Each end of a floor track for a travelling column needs a closure that also carries the end buffers. Heights are from the underside of the track's girders, and sideways positions from the track's middle.

- It is fixed to two girder end flanges, each 300 mm wide and 100 mm high, centred at ±335 mm.
- Two buffers, 63 mm in diameter with M12 studs 15 mm long, sit at ±455 mm, 177 mm up.
- If the drive runs on into the stop it pushes with 20 kN, shared by the two buffers.
- At one end the supply lines enter through a grommet for a 140 mm hole, centred at +60 mm, 120 mm up.
- Room: 1,010 mm wide and 300 mm high, the outline of the track's covers.
- Hall with spatter and dust; 80 a year.

The buffers sit 77 mm above the girder flanges, so the closure works as a short cantilever. Each takes 10 kN, which makes 770 N·m. If only 150 mm of width carries it, a 20 mm plate sees 770,000 / (150 × 20² / 6) = 77 MPa, well inside S235. The same 20 mm takes the whole 15 mm stud in a plain M12 thread, with no nut behind.

One flat plate does everything, laser-cut and welded to the flanges. It is 1,000 mm wide, which reaches past both buffers and stays within the covers' outline. At 210 mm high it backs the full foot of each buffer, whose top is at 208.5 mm, and leaves 20 mm over the cable hole.

Both ends get the same plate. The cable hole is idle at the far end, which is simpler than keeping two kinds.

The part in build123d (millimetres):

```python
"""Track end plate, drawn lying flat: x runs sideways from the track's middle, and y up from the plate's half height, 105 mm above the underside of the girders.
GIRDER_Z, X_BUFFER_Z and TRACK_CABLE_Z are heights above the floor, which lies 45 mm below that underside."""

from build123d import *

SIDES = (-1, 1)
CUT = Mode.SUBTRACT
SLEEPER = (1300, 200, 20)
SLEEPER_Z = 25
GIRDER_Z = SLEEPER_Z + SLEEPER[2]
END_PLATE, X_BUFFER_X, X_BUFFER_Z = (1000, 210, 20), 455, 222
CABLE_HOLE = 140
TRACK_CABLE_Z = 165
BUFFER_63 = (63, 80, 12)
TROUGH_X = 60


def block(x, y, z, mode=Mode.ADD):
    """A box between limits."""
    with Locations((sum(x) / 2, sum(y) / 2, sum(z) / 2)):
        Box(abs(x[1] - x[0]), abs(y[1] - y[0]), abs(z[1] - z[0]), mode=mode)


def about(size, middle=0):
    return (middle - size / 2, middle + size / 2)


def rod(d, z0, z1, mode=Mode.ADD):
    with Locations((0, 0, (z0 + z1) / 2)):
        Cylinder(d / 2, abs(z1 - z0), mode=mode)


def bore(d, z0, z1):
    rod(d, z0, z1, CUT)


def holes(points, d, z0, z1):
    with Locations(*points):
        bore(d, z0, z1)


def slab(size):
    """A plate about the origin, lying on z = 0."""
    block(about(size[0]), about(size[1]), (0, size[2]))


with BuildPart() as p:
    slab(END_PLATE)
    holes([(s * X_BUFFER_X, X_BUFFER_Z - GIRDER_Z - END_PLATE[1] / 2) for s in SIDES], BUFFER_63[2], 0, END_PLATE[2])
    holes([(TROUGH_X, TRACK_CABLE_Z - GIRDER_Z - END_PLATE[1] / 2)], CABLE_HOLE, 0, END_PLATE[2])

result = p.part
```
